This piece joins a fixed castor's fork to the underside of a trolley. Measure from the centre of the mounting face, X along the rolling direction, Z toward the wheel.

- Trolley: four M8 bolts with 16 mm washers, on squares from 58 to 60 mm; pad 85 mm square.
- Fork: its flat underside rests at Z = 4 mm. Its sides stand at Y = ±19 mm, and washers must clear them.
- Four 5 mm rivets hold the fork, at X ±13, Y ±7.5 mm. Their heads, 9.5 mm across and 1.5 mm high, are on the trolley side and must not touch the trolley.
- The fork's own rivet holes are 5.1 mm. It may sit no more than 0.5° askew.
- Load through the fork: 883 N down, and 180 N along Y at Z = 156 mm.
- Mopped indoor floors.
- 100,000 a year.

The rivet heads need a pocket and the fork needs a seat 4 mm up, and one pressing in 2 mm sheet gives both. I raise the middle by 2 mm into a platform, 50 × 30 mm on top, with sloped walls. The heads then stay 0.5 mm clear of the trolley, and the weight passes face to face. The sideways push is to be tested.

The slots are 9 mm wide and run diagonally, centred on squares from 51 to 62 mm. On a 58 mm square a washer clears the fork by 2 mm. A side of 77 mm carries the whole washer up to a 61 mm square, and leaves 3 mm of metal outside each slot.

Rivet holes of 5.1 mm limit the twist to 0.1/15, or 0.4°. DC01 forms easily and is zinc plated against damp. The platform is embossed before the holes and slots are pierced, so forming does not distort them.

The part in FreeCAD (millimetres):

```python
"""Plate."""

import math

import FreeCAD as App
import Part
from FreeCAD import Vector

SHEET = 2  # plate and fork
PLATE_SIDE, PLATE_CORNER = 77, 4.5
SLOT_W, SLOT_INNER, SLOT_OUTER = 9, 25.5, 31
PLATFORM_L, PLATFORM_W, PLATFORM_CORNER, PLATFORM_H = 50, 30, 4, 2  # houses the rivet heads under the fork
RIVET_PITCH = (26, 15)
RIVET_HOLE = 5.1

Z = Vector(0, 0, 1)

# One slot along X, then turned onto the four diagonals
x1, x2, r = SLOT_INNER * math.sqrt(2), SLOT_OUTER * math.sqrt(2), SLOT_W / 2
slot = Part.Face(Part.Wire([
    Part.LineSegment(Vector(x1, -r, 0), Vector(x2, -r, 0)).toShape(),
    Part.Arc(Vector(x2, -r, 0), Vector(x2 + r, 0, 0), Vector(x2, r, 0)).toShape(),
    Part.LineSegment(Vector(x2, r, 0), Vector(x1, r, 0)).toShape(),
    Part.Arc(Vector(x1, r, 0), Vector(x1 - r, 0, 0), Vector(x1, -r, 0)).toShape(),
])).extrude(Vector(0, 0, SHEET))
slots = [slot.rotated(Vector(0, 0, 0), Z, angle) for angle in (45, 135, 225, 315)]

plate = Part.makeBox(PLATE_SIDE, PLATE_SIDE, SHEET, Vector(-PLATE_SIDE / 2, -PLATE_SIDE / 2, 0))
plate = plate.makeFillet(PLATE_CORNER, [e for e in plate.Edges if e.BoundBox.ZLength > SHEET / 2])
plate = plate.cut(slots)

# Platform: raised on top, hollow below
half_l, half_w = PLATFORM_L / 2, PLATFORM_W / 2
corner_x, corner_y = half_l - PLATFORM_CORNER, half_w - PLATFORM_CORNER
along_x = Part.Face(Part.makePolygon([
    Vector(-half_l - PLATFORM_H, -corner_y, 0),
    Vector(half_l + PLATFORM_H, -corner_y, 0),
    Vector(half_l, -corner_y, PLATFORM_H),
    Vector(-half_l, -corner_y, PLATFORM_H),
    Vector(-half_l - PLATFORM_H, -corner_y, 0),
])).extrude(Vector(0, 2 * corner_y, 0))
along_y = Part.Face(Part.makePolygon([
    Vector(-corner_x, -half_w - PLATFORM_H, 0),
    Vector(-corner_x, half_w + PLATFORM_H, 0),
    Vector(-corner_x, half_w, PLATFORM_H),
    Vector(-corner_x, -half_w, PLATFORM_H),
    Vector(-corner_x, -half_w - PLATFORM_H, 0),
])).extrude(Vector(2 * corner_x, 0, 0))
corners = []
for sx, sy, angle in ((1, 1, 0), (-1, 1, 90), (-1, -1, 180), (1, -1, 270)):
    corner = Part.makeCone(
        PLATFORM_CORNER + PLATFORM_H, PLATFORM_CORNER, PLATFORM_H, Vector(0, 0, 0), Z, 90
    )
    corner.Placement = App.Placement(
        Vector(sx * corner_x, sy * corner_y, 0), App.Rotation(Z, angle)
    )
    corners.append(corner)
platform = along_x.multiFuse([along_y] + corners).removeSplitter()
plate = plate.fuse(platform.translated(Vector(0, 0, SHEET))).cut(platform)

rivet_holes = [
    Part.makeCylinder(
        RIVET_HOLE / 2,
        SHEET + PLATFORM_H,
        Vector(sx * RIVET_PITCH[0] / 2, sy * RIVET_PITCH[1] / 2, 0),
    )
    for sx in (-1, 1)
    for sy in (-1, 1)
]

result = plate.cut(rivet_holes).removeSplitter()
Part.show(result)
```
